- Joins the inner and outer tubes of a drone's spray boom in line.
- Datum: the middle of the joint, x along the boom.
- Both tubes are 16 mm outside with a 1 mm wall; their ends stop at x -0.5 and 0.5.
- Each tube is drilled 3.2 mm, top and bottom, at x -22 and 22, for an M3 x 25 bolt and lock nut.
- The outer tube with its nozzle weighs about 0.15 kg, centred 0.29 m out. A hard landing triples that.
- The outer tube must come off for repair with hand tools.
- Constant spray drift, and rinsing every day.
- 600 a year.

Landing bends the joint with 0.15 × 9.81 × 3 × 0.29 = 1.3 N m, which is little. Fit and easy repair matter more than strength, so this is a plain sleeve turned from 6061 bar.

It goes outside the tubes, so their ends need no machining. The bore is 16.15 mm right through, loose enough to push together by hand. At 62 mm long it holds about 30 mm of each tube, nearly twice the diameter, which keeps the boom straight in spite of the clearance. Chamfers at both mouths lead the tubes in.

The body is 20 mm across, leaving a 1.9 mm wall, and an M3 x 25 bolt passes it with thread to spare for the nut. The 3.2 mm cross holes at ±22 mm leave 9 mm to each end. A collar, 25 mm across and 8 mm wide, rings the middle.

Spray and rinsing water creep into the gap between sleeve and tubes, where bare aluminium would corrode and seize, and the outer tube would no longer come off by hand. So the sleeve is anodised after drilling, and the tube ends are coated with waterproof grease whenever the joint is put together.

The part in CadQuery (millimetres):

```python
"""Boom coupler."""

import cadquery as cq

CROSS_HOLE = 3.2  # for the M3 screws that pin a tube
BOOM_D = 16
BOOM_BORE = BOOM_D + 0.15
COUPLER_L = 62
COUPLER_D = 20
COUPLER_COLLAR = (25, 8)
COUPLER_BOLTS = (-22, 22)


def coupler_section():
    end, (collar, wide) = COUPLER_L / 2, COUPLER_COLLAR
    half = [
        (BOOM_BORE, end - 0.4),
        (BOOM_BORE + 0.8, end),
        (COUPLER_D - 0.8, end),
        (COUPLER_D, end - 0.4),
        (COUPLER_D, wide / 2),
        (collar - 1, wide / 2),
        (collar, wide / 2 - 0.5),
    ]
    return [*half, *((d, -x) for d, x in reversed(half))]


coupler = (
    cq.Workplane("XY")
    .polyline([(x, d / 2) for d, x in coupler_section()])
    .close()
    .revolve(360, (0, 0, 0), (1, 0, 0))
)
bolts = (
    cq.Workplane("XY")
    .pushPoints([(x, 0) for x in COUPLER_BOLTS])
    .circle(CROSS_HOLE / 2)
    .extrude(COUPLER_D, both=True)
)

result = coupler.cut(bolts)
```
